In each leg of a walking toy a crank pin presses a small plunger, which loads a spring and so brakes the foot's roller. Depths are below the hip, along the leg.

- Crank pin: 3.5 mm acetal, lying across the leg. Its lower side moves from 14.1 to 16.25 mm and back; higher up it leaves the plunger.
- The leg is pushed sideways onto the pin with the crank anywhere. The pin's nose is a cone that narrows to 1 mm, at worst centred 14.5 mm deep.
- Guides: 4.3 mm holes at 21.9 and 27.5 mm, split lengthwise.
- Spring: 4.5 mm outside, 3.8 mm inside, seat at 41.3 mm, 10 mm long at rest; 1.2 to 1.9 N.
- The brake pad's hooks hold the plunger's lower end down: a chamber 6.9 mm wide behind a 4.7 mm opening.
- 64 strokes a minute; 400,000 plungers made a year.

The force is under 2 N, but the pin rubs at every stroke, so acetal is chosen for its low friction. The pin is acetal too, though, and dry the two would squeak and wear on each other: the upper head needs a dab of grease, of a kind that is safe for the ABS leg, before the leg is closed. The tappet is round and lies in the mould's parting, which forms both heads without slides.

It is 17.2 mm long from its top to the spring, which puts the top at 14.1 mm when the spring is 10 mm long. The crank then drives it down by 2.15 mm. A 4 mm rod runs in the two split guides with 0.3 mm of play.

The top's shape settles assembly. With the crank at its lowest, the nose arrives between 14 and 15 mm deep and would butt against a square head. A cone of 30 degrees falls by 1.4 mm to the head's 6.5 mm rim, at 15.5 mm, so the nose lands on the slope and pushes the tappet down.

A lower flange, also 6.5 mm and 1.2 mm thick, sits behind the pad's hooks and bears on the spring. A 1 mm tapered stub centres the coil.

The part in build123d (millimetres):

```python
"""Tappet. The origin is the middle of its top, 14.1 mm below the hip when the spring is 10 mm long; Y points up to the hip."""

import math
from build123d import *

ROD_D = 4
ROD_FLANGE_D = 6.5
ROD_FLANGE_T = 1.2
TAPPET_L = 17.2
TAPPET_RAMP = 30
SPRING_GUIDE_D = 2.9

r, head, flange = ROD_D / 2, ROD_FLANGE_D / 2, ROD_FLANGE_T - TAPPET_L
ramp = (head - 0.8) * math.tan(math.radians(TAPPET_RAMP))  # the crank pin's nose rides up it, wherever the crank stands when the leg is pushed on
with BuildPart() as tappet:
    with BuildSketch():
        Polygon((0, 0), (0, -TAPPET_L - 1), (SPRING_GUIDE_D / 2 - 0.3, -TAPPET_L - 1), (SPRING_GUIDE_D / 2 + 0.2, -TAPPET_L), (head, -TAPPET_L), (head, flange), (r, flange), (r, -ramp - 1.2), (head, -ramp - 0.8), (head, -ramp), (0.8, 0), align=None)
    revolve(axis=Axis.Y)

result = tappet.part
```
